- A tiny valve in a press piston: it must spill the oil as the piston comes to the end of its stroke, so that the pressure can't build up against the end stop.
- Datum: the piston's underside. At the end of the stroke the top of a fixed iron bush touches it.
- A 3.5 mm throat runs up from the datum to a seat 8 mm above it. The bush covers its mouth at the end of the stroke, so a 2.5 mm hole, 4 mm above the datum, leads the oil from the throat out through the piston's side to the drain. Over the seat is a 5 mm room, full of oil at 624 bar.
- A light spring, 4.5 mm outside, pushes the part shut. It needs 25 mm below a screw that is 41.5 mm above the datum.
- Opening starts no more than 3 mm before the end.
- Flow under pressure: 0.35 l/min. No leak while shut.
- 600 a year.

The bush itself can open the valve. I let a stem stand 2 mm out of the piston's underside, so it is pushed up over the last 2 mm of the stroke.

The oil holds the valve shut with 62.4 MPa x 9.6 mm² = 600 N, which the moving piston easily overcomes. The 2.8 mm stem carries that at 97 MPa. Round it the throat keeps 3.5 mm² open, and 0.35 l/min passes at about 1.7 m/s.

A 90° cone shuts on the edge of the seat. Above it the 4.5 mm head is guided by the 5 mm room, and the oil flows past in the gap. The whole part is 16 mm long, which leaves the spring its length even when lifted.

It is turned from 100Cr6 rod and hardened to 60 HRC against wear at tip and seat; the cone is ground last, so that it seals.

CAD program (OpenSCAD, mm):

```openscad
// Stroke poppet. From its tip. The guide bush lifts its cone off the seat just before the stroke ends, and the oil spills to the drain.

$fn = 96;

POPPET_THROAT = 3.5;
POPPET_ROOM = 5;
POPPET_SEAT = 8;
POPPET_LIFT = 2;
POPPET_H = 16;

POPPET_STEM = POPPET_THROAT - 0.7;
POPPET_HEAD = POPPET_ROOM - 0.5;
POPPET_CONE = [for (d = [POPPET_STEM, POPPET_HEAD]) [d, POPPET_LIFT + POPPET_SEAT + (d - POPPET_THROAT) / 2]];
TIP_CHAMFER = 0.2;

// Revolves corners (diameter, z) about z.
module turn(profile) {
    rotate_extrude()
        polygon([for (c = profile) [c[0] / 2, c[1]]]);
}

turn([
    [0, 0],
    [POPPET_STEM - 2 * TIP_CHAMFER, 0],
    [POPPET_STEM, TIP_CHAMFER],
    each POPPET_CONE,
    [POPPET_HEAD, POPPET_H],
    [0, POPPET_H]
]);
```
